A cleaning robot's brush deck hangs from a vertical actuator, but at work it must ride freely on the floor. A pair of lugs on the deck's steel carrier makes that connection.

Heights are from the carrier's flat top face, in mm.
- The actuator's pin is 8 in diameter and level. It lifts the deck at height 65 and must be free to drop to 11.
- The rod's eye, 20 wide, sits between the two lugs; washers and the pin's ends lie outside them.
- With the deck lifted, the actuator's housing comes down to 87.
- The deck weighs about 284 N. A jammed actuator can pull 1,500 N. The pair shares both.
- Wet, with detergent and constant shaking.
- 600 lugs a year.

The free travel is simply a slot. It is 62.1 mm long and 8.4 wide, so an 8 mm pin moves 54 mm and then lifts on the upper end.

Each lug is a flat 5 mm S235 plate, laser-cut with its slot, welded upright on the carrier and powder-coated with it. It stands 79 mm high, 8 mm below the actuator's housing. The foot is 40 mm wide for the weld, and the plate tapers to 28 at the rounded top. Weld only the outer 10 mm at each end of the foot: with the pin at 11, the rod's eye hangs 1 mm above the carrier and the washers 3 mm, so a bead along the middle 20 mm would stop the pin short. Even on one face alone, two such runs with a 3 mm throat carry a jam's 750 N at 750 / (2 × 10 × 3) = 12.5 MPa.

A jam puts 750 N on one lug. The pin bears on 8 × 5 mm, 19 MPa, and the 10 mm of plate above the slot shears at 750 / (2 × 10 × 5) = 7.5 MPa. Strength is therefore no issue; the thickness gives the pin a wider track to wear on. The pin will rub the powder off that track, and bare S235 rusts in the wet, so the slot needs waterproof grease, renewed at each service.

CAD program (CadQuery, mm):

```python
"""Lower lug: z is the height above the floor with the deck lifted, and the carrier's top face is at z = 170. The pin lies along x, at y = -540. The plate is drawn from x = 0; in the robot the pair's inner faces stand at x = 10.3 and -10.3."""

import cadquery as cq

PLATE_T = 5
DECK_Z = 145
DECK_FLOAT = 54
BUFFER_H, RAM_Y, RAM_Z = 20, -540, (235, 495)  # the lift actuator's two eyes

CARRIER_Z = DECK_Z + BUFFER_H

foot, top = CARRIER_Z + PLATE_T, RAM_Z[0]
slot = (
    cq.Workplane("YZ")
    .center(RAM_Y, top - DECK_FLOAT / 2)
    .slot2D(DECK_FLOAT + 8.1, 8.4, 90)
    .extrude(PLATE_T)
)
lug = (
    cq.Workplane("YZ")
    .polyline([(RAM_Y - 20, foot), (RAM_Y + 20, foot), (RAM_Y + 14, top + 14), (RAM_Y - 14, top + 14)])
    .close()
    .extrude(PLATE_T)
    .edges("|X and >Z")
    .fillet(11)
    .cut(slot)
)

result = lug
```
